This housing closes the back of a stepper motor, holds the rear bearing and carries the encoder. z = 0 is the stator's rear face, z forward, y toward the cable exit.

- Stator: bore 36.6; 60 square, corners cut back 10.
- Coil heads and wiring: 54.4 across flats, 39.2 bore, back to z = -9.
- Bearing: 26 across, z = -0.75 to -8.75; behind it a 25.4 wave washer in a 0.75 gap, 47 N. Shaft 10, then 8.
- M3 tie screws from the front at (26.5, 17), M3 cover screws from the rear at (26.5, -17), each with quarter turns.
- Cover: 56 square inside.
- Encoder board: front face z = -15.5, 1.6 thick; M2.5 screws at radius 22, at 30, 150 and 270 degrees; 2.5 × 6 dowels at 210 and 330.
- Cable hood: M2.5 screws into the top at x = ±12.7, z = -5.45.
- A 6 mm cable leaves at the top rear.

Radial load 21 N. Yearly need: 20,000.

Most of this part is hollows, posts and a window, with a few surfaces that must be exact. Die-cast A380 gives the first, and turning, reaming and tapping the second.

The lathe cuts the 26.01 seat together with a 36.59 spigot that enters the stator bore, so bearing and stator share an axis. The seat's floor at z = -9.5 leaves the washer its 0.75. The bell is 12.5 long, and its coil pocket is 10 deep, 1.0 clear of the wiring.

Five cast posts, 3 high, carry the encoder board and are milled level. Three are tapped M2.5. Two have 2.48 seats that grip the 2.5 dowels, which locate the board more closely than screws in clearance holes.

A round lip, 55.5 across, centres the cover with 0.25 a side. A notch about 15.5 wide through the back wall, open at the top, lets the 6 mm cable be threaded out.

The part in CadQuery (millimetres):

```python
"""Rear bell. z = 0 lies on the stack.

STACK_FRONT, STACK_REAR, STACK_MID, REAR_SHOULDER, REAR_BEARING, REAR_FLOOR, OUTLET_AT and OUTLET_FRONT_SCREW
are counted from the motor's mounting face, 74.5 further forward.
"""

import math
import cadquery as cq

FRAME = 60.0
RECESS, RECESS_R, LOBE_R = 10.0, 4.0, 2.0
SCREW_OUT, SCREW_SIDE = 26.5, 17.0  # eight screw places, one in each lobe
SHEET_T, STATOR_SHEETS = 0.5, 126  # the die gauges the strip and stacks to height, within half a sheet
FRONT_L = 11.5
REAR_L = 12.5
STACK_L = STATOR_SHEETS * SHEET_T
STACK_FRONT = -FRONT_L
STACK_REAR = STACK_FRONT - STACK_L
STACK_MID = STACK_FRONT - STACK_L / 2
POLES = 8
BORE_D = 36.6
YOKE_IN = 26.9
YOKE_R = 10.0
BEARING_D = 26.0
BEARING_W = 8.0
SHOULDER_SPAN = 64.5
SEAT_D = BEARING_D + 0.01
WAVE_GAP = 0.75
REAR_SHOULDER = STACK_MID - SHOULDER_SPAN / 2
REAR_BEARING = REAR_SHOULDER - BEARING_W
REAR_FLOOR = REAR_BEARING - WAVE_GAP
STOCK = 0.4  # left on the castings for the lathe
DRAFT_OUT, DRAFT_IN = 1.5, 3.0
SPIGOT_D, SPIGOT_H, SPIGOT_CLEAR = BORE_D - 0.01, 1.5, 0.2  # centres in the stator's honed bore
POCKET_FLATS = 55.8
SHAFT_HOLE, LEAD_IN = 11.0, 0.4
BACK_T, RIDGE = 2.5, 0.1  # the rear bell's back wall ends in a ridge at the parting
REAR_PARTING = BACK_T - REAR_L
LIP_D, LIP_T, LIP_H = 55.5, 1.8, 1.2  # centres the cover
POST_D, POST_H, POST_R, POST_ANGLES = 6.0, 3.0, 22.0, (30, 150, 270)  # carry the encoder board
DOWEL_L = 6.0
DOWEL_ANGLES = (210, 330)
DOWEL_SEAT = 2.48
DOWEL_PILOT = 2.3
WAY_W, WAY_Y, WAY_L = 15.0, 20.5, 5.0  # cable way through the rear bell and the cover; the motor cable's jacket passes it
BOARD_T = 1.6
COVER_EDGE = 0.5
OUTLET_AT = -88.25
OUTLET_PITCH_L = 16.6
OUTLET_PITCH_W = 25.4


def polar(r, degrees):
    return r * math.cos(math.radians(degrees)), r * math.sin(math.radians(degrees))


def turned(point, degrees):
    return polar(math.hypot(*point[:2]), math.degrees(math.atan2(point[1], point[0])) + degrees)


def slope(height, degrees):
    return height * math.tan(math.radians(degrees))


def quarters(point):
    return [turned(point, 90 * k) for k in range(4)]


POLE_ANGLE = 360 / POLES
TIE_PLACES = quarters((SCREW_OUT, SCREW_SIDE))
COVER_PLACES = quarters((SCREW_OUT, -SCREW_SIDE))
POST_PLACES = [polar(POST_R, a) for a in POST_ANGLES]
DOWEL_PLACES = [polar(POST_R, a) for a in DOWEL_ANGLES]
OUTLET_FRONT_SCREW = OUTLET_AT + OUTLET_PITCH_L / 2
OUTLET_SIDES = (-OUTLET_PITCH_W / 2, OUTLET_PITCH_W / 2)
FROM_TOP = cq.Plane(origin=(0, FRAME / 2, 0), xDir=(1, 0, 0), normal=(0, 1, 0))


def body_outline(inset=0.0):
    """The square with four recessed corners."""
    half = FRAME / 2 - inset
    return (
        cq.Sketch()
        .rect(2 * half, 2 * half)
        .rarray(FRAME, FRAME, 2, 2)
        .rect(2 * (RECESS + inset), 2 * (RECESS + inset), mode="s")
        .reset()
        .vertices(cq.selectors.BoxSelector((-half + 1, -half + 1, -1), (half - 1, half - 1, 1)))
        .fillet(RECESS_R + inset)
        .reset()
        .vertices(">X or <X or >Y or <Y")
        .fillet(max(LOBE_R - inset, 1.0))
        .reset()
    )


def octagon(flats):
    corner = flats / 2 / math.cos(math.radians(POLE_ANGLE / 2))
    points = [cq.Vector(*polar(corner, POLE_ANGLE * (k + 0.5)), 0) for k in range(POLES)]
    return (
        cq.Sketch()
        .face(cq.Wire.makePolygon(points, close=True))
        .vertices()
        .fillet(YOKE_R + flats / 2 - YOKE_IN)
        .reset()
    )


def coil_pocket(depth):
    """The cast ring-shaped room round the bearing boss, from a stator face at z = 0 down."""
    height = depth + SPIGOT_H + STOCK
    boss = (
        cq.Workplane(origin=(0, 0, -depth))
        .circle(SPIGOT_D / 2 + STOCK / 2 + slope(height, DRAFT_OUT))
        .extrude(height, taper=DRAFT_OUT)
    )
    return (
        cq.Workplane(origin=(0, 0, STOCK))
        .placeSketch(octagon(POCKET_FLATS))
        .extrude(-depth - STOCK, taper=DRAFT_IN)
        .cut(boss)
        .faces("<Z")
        .edges()
        .fillet(0.8)
    )


def bearing_boss(floor):
    """The cast boss, above a stator face at z = 0, and the core that hollows it down to the floor."""
    top, boss = SPIGOT_H + STOCK, SPIGOT_D / 2 + STOCK / 2
    proud = (
        cq.Workplane(origin=(0, 0, STOCK))
        .circle(boss + slope(SPIGOT_H, DRAFT_OUT))
        .extrude(SPIGOT_H, taper=DRAFT_OUT)
    )
    core = (
        cq.Workplane(origin=(0, 0, top))
        .circle(SEAT_D / 2 - STOCK / 2)
        .extrude(floor + STOCK - top, taper=DRAFT_IN)
        .faces("<Z")
        .edges()
        .fillet(0.8)
    )
    return proud, core


def turned_away(floor):
    """What the lathe takes off a bell's inner side: stator face (z = 0), spigot, bearing seat and shaft hole."""
    seat, spigot, top = SEAT_D / 2, SPIGOT_D / 2, SPIGOT_H
    return (
        cq.Workplane("XZ")
        .polyline([
            (0, floor - 6), (SHAFT_HOLE / 2, floor - 6), (SHAFT_HOLE / 2, floor), (seat, floor), (seat, top - LEAD_IN), (seat + LEAD_IN, top),
            (spigot - LEAD_IN, top), (spigot, top - LEAD_IN), (spigot, -SPIGOT_CLEAR), (spigot + 1, -SPIGOT_CLEAR), (spigot + 1, 0),
            (FRAME, 0), (FRAME, top + 1), (0, top + 1),
        ])
        .close()
        .revolve(360, (0, 0, 0), (0, 1, 0))
    )


def lead_way():
    """The window that lets the motor leads out of the rear bell."""
    return (
        cq.Workplane(origin=(0, WAY_Y + RECESS, -REAR_L - LIP_H))
        .placeSketch(cq.Sketch().rect(WAY_W + 0.8, 2 * RECESS).vertices().fillet(1.5).reset())
        .extrude(WAY_L + LIP_H, taper=DRAFT_IN)
        .faces(">Z")
        .edges()
        .fillet(0.8)
    )


def rear_bell_casting():
    parting = cq.Workplane(origin=(0, 0, REAR_PARTING))
    boss, core = bearing_boss(REAR_FLOOR - STACK_REAR)
    front = parting.placeSketch(body_outline(RIDGE)).extrude(STOCK - REAR_PARTING, taper=DRAFT_OUT, combine=False)
    back = parting.placeSketch(body_outline()).extrude(-BACK_T, taper=DRAFT_IN, combine=False)
    outer, inner, lean = LIP_D / 2, LIP_D / 2 - LIP_T, slope(LIP_H, 8)
    lip = (  # lip for the cover
        cq.Workplane("XZ")
        .polyline([(inner, -REAR_L), (outer, -REAR_L), (outer - lean, -REAR_L - LIP_H), (inner + lean, -REAR_L - LIP_H)])
        .close()
        .revolve(360, (0, 0, 0), (0, 1, 0))
    )
    posts = (
        cq.Workplane(origin=(0, 0, -REAR_L))
        .pushPoints(POST_PLACES + DOWEL_PLACES)
        .circle(POST_D / 2)
        .extrude(-POST_H - STOCK, taper=DRAFT_IN)
    )
    return (
        front.union(back)
        .faces("<Z")
        .edges()
        .fillet(COVER_EDGE)
        .union(boss)
        .cut(coil_pocket(-REAR_PARTING))
        .cut(core)
        .union(lip)
        .union(posts)
        .cut(lead_way())
    )


post_ends = cq.Workplane(origin=(0, 0, -REAR_L - POST_H))

bell = (
    rear_bell_casting()
    .cut(turned_away(REAR_FLOOR - STACK_REAR))
    .cut(post_ends.rect(FRAME, FRAME).extrude(-2 * STOCK))  # the posts are milled level
    .copyWorkplane(cq.Workplane(origin=(0, 0, SPIGOT_H)))
    .pushPoints(TIE_PLACES + COVER_PLACES)
    .hole(3)  # M3
    .pushPoints(POST_PLACES)
    .hole(2.5)  # M2.5
    .pushPoints(DOWEL_PLACES)
    .hole(DOWEL_PILOT)
    .cut(
        cq.Workplane(origin=(0, 0, -REAR_L - POST_H))
        .pushPoints(DOWEL_PLACES)
        .circle(DOWEL_SEAT / 2)
        .extrude(DOWEL_L - BOARD_T)
    )
    .copyWorkplane(cq.Workplane(FROM_TOP))
    .pushPoints([(x, STACK_REAR - OUTLET_FRONT_SCREW) for x in OUTLET_SIDES])
    .hole(2.5, 6)  # M2.5
)

result = bell
```
